A 21.5 kg battery, 210 mm wide and 440 long, needs a floor low in a 3 m boat. Taking the battery's centre as datum, two fore-and-aft stringers, 8 mm thick, have their inner faces 81 mm to each side. Cross floors of the same height and thickness are centred 20 and 220 mm forward. Two M10 keel bolts on the centreline, 55 and 185 mm forward, lie below and must take a socket spanner once the battery is out. Straps 25 mm wide pass under the floor, through notches 30 mm long and 4 mm deep in the stringers' tops, and up the battery's sides, 120 mm fore and aft of the centre. Stops bonded on top need 22 mm beside the battery and 17 mm beyond its ends. The bilge is wet, and waves bring 3 g. Yearly need: 40.

Stringers and floors already carry the weight, so the tray only has to bridge them and hold straps and stops. Varnished 8 mm plywood, cut by laser, does that and bonds well to all three, provided that the varnish leaves the glued faces bare.

The outline is 254 x 474 mm, the battery plus room for the stops. Two windows of 146 x 170 mm lie between the supports. The fore one opens over both keel bolts, with 20 mm from bolt axis to edge; the aft one saves about 0.13 kg. Their sides stay 8 mm inside the stringers, and the 30 mm bar between them lies over a cross floor, so every support is covered.

The strap slots are 7 x 30 mm. Their inner edges reach 1.5 mm under the battery, so the webbing rises close against its sides.

CAD program (FreeCAD, mm):

```python
"""Battery tray. The origin is on its underside, below the battery's centre; y runs aft, z up."""

import FreeCAD as App
import Part
from FreeCAD import Vector

KEEL_Y = 1300

PLY = 8
BATTERY = (210, 440, 220)
BATTERY_Y = 1420
STRAP_PITCH = 240
STRAP_WIDTH = 25
KEEL_FLOOR_PITCH, TRAY_WINDOW = 200, (146, 170)


def rounded_plate(width, length, radius, x=0, y=0):
    """A plate of ply with rounded corners, centred on x, y."""
    plate = Part.makeBox(width, length, PLY, Vector(x - width / 2, y - length / 2, 0))
    corners = [e for e in plate.Edges if e.BoundBox.ZLength > PLY / 2]
    return plate.makeFillet(radius, corners)


tray = rounded_plate(BATTERY[0] + 44, BATTERY[1] + 34, 10)
openings = []
for x in (-(BATTERY[0] + 4) / 2, (BATTERY[0] + 4) / 2):
    for y in (-STRAP_PITCH / 2, STRAP_PITCH / 2):
        openings.append(rounded_plate(7, STRAP_WIDTH + 5, 3, x, y))
for k in range(2):
    y = KEEL_Y - BATTERY_Y + k * KEEL_FLOOR_PITCH
    openings.append(rounded_plate(*TRAY_WINDOW, 20, 0, y))  # between stringers and keel floors; a socket spanner reaches the keel bolts

result = tray.cut(openings)
Part.show(result)
```
